- Outer ring of a brushless motor's rotor: it holds the magnets and closes their magnetic circuit.
- Datum: the motor's mounting face, z up along the axis, mm.
- Magnets: 14 arcs of 20°, 1.2 thick and 15 long, 33.96 across outside, from z = 8 to 23. They are slid in from above and bonded, and need a stop below.
- Cap above: a spigot 33.96 across, from z = 21.5 to 25.2, under a rim 37.2 across that rests on the ring. Up to z = 23.3 the spigot is a comb, whose 14 teeth stand between the magnets and space them. Bonded.
- The motor's leads pass out below the ring and reach up to z = 4.
- Turns at up to 12,100 rpm with 0.49 N m, in dry, dusty air.
- 1,600 a year.

The ring has to carry magnetic flux, so it must be iron. Mild steel S235 does this cheaply, and turning it from tube wastes little metal.

The bore is 34 mm, which leaves 0.04 mm on the diameter for adhesive at magnets and spigot. The outside is 37.2 mm, flush with the cap's rim. That makes the wall 1.6 mm, estimated to keep the iron just short of saturation.

Strength is no problem: at 12,100 rpm each 0.77 g magnet pulls outward with about 20 N, which adds about 2 MPa to the 4 MPa from the ring's own spin.

Below z = 8 the bore steps in to 33 mm. This lip sets the magnets' height. The ring ends at z = 5.5, 1.5 mm above the leads. The top of the bore is flared to lead in magnets and spigot. The outside is painted against rust, and the bonded faces stay bare.

CAD program (build123d, mm):

```python
"""Rotor ring."""

from build123d import *

BELL_D = 37.2
RING_BORE = 34
RING_Z = 5.5
RING_TOP = 25.2
STATOR_Z = 8
LEAD_IN = 0.3
RING_OUT = [(BELL_D - 1.2, RING_Z), (BELL_D, RING_Z + 0.6), (BELL_D, RING_TOP)]
RING_IN = [(33, RING_Z), (33, STATOR_Z), (RING_BORE, STATOR_Z), (RING_BORE, RING_TOP - LEAD_IN), (RING_BORE + 2 * LEAD_IN, RING_TOP)]


def half_section(outside, inside=None):
    """Half section of a turned piece from its outer and inner (diameter, height) points, both rising."""
    inside = inside or [(0, outside[0][1]), (0, outside[-1][1])]
    with BuildSketch(Plane.XZ) as s:
        Polygon(*[(d / 2, z) for d, z in outside + inside[::-1]], align=None)
    return s.sketch


with BuildPart() as ring:
    revolve(half_section(RING_OUT, RING_IN), Axis.Z)

result = ring.part
```
